Each hire robot needs a plate with its type and ratings that stays readable through years of site work.

- It goes on the flat, painted side of a cast-iron base, upright.
- Two M4 threads wait there, one 35 mm above the plate's middle and one 35 mm below.
- To one side, a cover's edge lies 50 mm from the line of the threads. To the other, the casting ends after 70 mm.
- The text needs a clear field of 60 × 60 mm.
- Bricks and tools knock against it, and hands wipe it clean, so it may neither bend nor cut.
- 200 a year.

Thin label stock would dent and curl on a brick site, so this is a proper plate: 3 mm of S235, laser-cut and painted. How the text is marked on it is still open.

It is 70 mm wide and 90 mm high. The screws sit above and below the text, 70 mm apart, and their 7.6 mm heads leave 62 mm between them for the field. In width, 35 mm to each side keeps the plate 15 mm clear of the cover beside it.

The corners have an 8 mm radius, and the blank is tumbled before painting, so a hand that wipes it meets no sharp edge. The holes are 4.5 mm, and that play takes up small errors in the threads' spacing. Screws let the hire firm change the plate, which rivets would not.

The part in build123d (millimetres):

```python
"""Rating plate."""

from types import SimpleNamespace as Sizes
from build123d import *

CUT = Mode.SUBTRACT
DRAFT = 1.2  # degrees, on all castings
CLEARANCE = {3: 3.4, 4: 4.5, 5: 5.5, 6: 6.6, 8: 9, 10: 11, 12: 13.5, 16: 17.5, 20: 22}
FOOT = Sizes(length=815, width=800, top=38, relief=13, pad=222, seat=36, spot=40)
SOCKET_BOX = Sizes(rear=-580, front=-312, width=400, top=285, wall=14, window=(320, 190), middle=148, tunnel=250, tunnel_top=185, brow=(-462, 8))
BOX_SIDE = Pos(0, -SOCKET_BOX.width / 2, FOOT.relief) * Rot(90 - DRAFT, 0, 0)
RATING_PLATE = Sizes(length=70, width=90, thick=3, at=BOX_SIDE * Pos(-510, 182), screws=[Pos(0, -35), Pos(0, 35)])


def oblong(length, width, r, at=(0, 0)):
    with BuildSketch() as outline:
        with Locations(at):
            RectangleRounded(length, width, r)
    return outline.sketch


def prism(outline, z0, z1, edge=0, taper=0):
    """An outline drawn from z0 to z1, with the edge at z1 rounded."""
    with BuildPart() as block:
        extrude(outline, amount=abs(z1 - z0), dir=(0, 0, 1), taper=taper)
        if edge:
            fillet(block.faces().sort_by(Axis.Z)[-1].edges(), edge)
        if z1 < z0:
            mirror(about=Plane.XY, mode=Mode.REPLACE)
    return Pos(0, 0, z0) * block.part


def turned(*profile):
    """A body of revolution about z through (r, z), or (r, z, corner radius)."""
    with BuildPart() as body:
        with BuildSketch(Plane.XZ) as section:
            Polygon(*[point[:2] for point in profile], align=None)
            for r, z, radius in (point for point in profile if len(point) == 3):
                fillet(section.vertices().sort_by_distance((r, z, 0))[0], radius)
        revolve(axis=Axis.Z)
    return body.part


def rod(d, z0, z1, bore=0):
    return turned((bore / 2, z0), (d / 2, z0), (d / 2, z1), (bore / 2, z1))


def cut_at(places, tool):
    with Locations(*places):
        add(tool, mode=CUT)


def pierced(outline, *holes):
    """An outline less round holes, each set given as (places, d)."""
    with BuildSketch() as blank:
        add(outline)
        for places, d in holes:
            with Locations(*places):
                Circle(d / 2, mode=CUT)
    return blank.sketch


def sheet(thick, base, flanges=(), taps=(), drilled=()):
    return Sizes(thick=thick, base=base, flanges=flanges, taps=taps, drilled=drilled)


def strip(width, length, r=0):
    with BuildSketch() as outline:
        Rectangle(width, length, align=(Align.CENTER, Align.MIN))
        if r:
            fillet(outline.vertices().group_by(Axis.Y)[-1], r)
    return outline.sketch


def rating_plate_blank():
    return sheet(RATING_PLATE.thick, pierced(oblong(RATING_PLATE.length, RATING_PLATE.width, 8), (RATING_PLATE.screws, CLEARANCE[4])))


blank = rating_plate_blank()

with BuildPart() as part:
    extrude(blank.base, amount=blank.thick, dir=(0, 0, 1))
    for f in blank.flanges:
        hinge = Axis((0, 0, blank.thick + f.radius), (1, 0, 0))
        add(f.at * Solid.revolve(Plane.XZ * strip(f.width, blank.thick).face(), f.angle, hinge))
        add(f.at * prism(f.outline, 0, blank.thick).rotate(hinge, f.angle))
    for places, d in (*blank.taps, *blank.drilled):
        cut_at(places, rod(d, -blank.thick - 0.1, 0.1))

result = part.part
```
